- Takes the hinge screws behind the edge of a folded steel door, whose sheet is 1.5 mm thick.
- Datum: the line of the screws on the sheet's back, midway between the two hinges.
- Hinges sit at +258 and −258 mm along this line, each with two M5 screws 22 apart. The screws reach 5.5 mm behind the sheet.
- Room: the door's flange stands 11 mm to one side of the line. On the other side a bonded window pane begins at 7.5 mm; it is cut back over a length of 570.
- Load: the door weighs about 5 kg, with its middle 313 mm from the pins. The upper hinge is pulled with 5 x 9.81 x 313 / 516 = 30 N.
- The door is opened daily in a clean room, so nothing may rust or flake.
- 60 a year.

A thread cut in 1.5 mm sheet would have fewer than two turns of M5. The screws therefore need metal behind the sheet, and this bar gives it to both hinges at once.

It is 12 x 5 mm flat steel, sawn to 564 mm, with four tapped holes and a zinc coat against rust. Five millimetres give six turns of thread and use nearly all of the 5.5 mm that the screws reach. The 12 mm width leaves 5 mm to the flange and 1.5 mm to the pane.

Two short nuts would also hold the hinges. One long bar fixes their spacing, though, and stiffens the narrow strip of sheet beside the window. It ends 24 mm beyond each hinge's middle, 3 mm short of the pane's cut-out.

CAD program (CadQuery, mm):

```python
"""Upper hinge bar."""

import cadquery as cq

HINGE_LEAF = (28, 48, 5)
HINGE_HOLES = (17, 22)
HINGE_BAR = (12, 5)

(wide, t), pitch = HINGE_BAR, 516
hinge_bar_length = pitch + HINGE_LEAF[1]

result = (
    cq.Workplane("XY", origin=(0, 0, -t))
    .rect(wide, hinge_bar_length)
    .extrude(t)
    .faces(">Z")
    .workplane(origin=(0, 0, 0))
    .pushPoints([(0, i * pitch / 2 + j * HINGE_HOLES[1] / 2) for i in (-1, 1) for j in (-1, 1)])
    .hole(5)
)
```
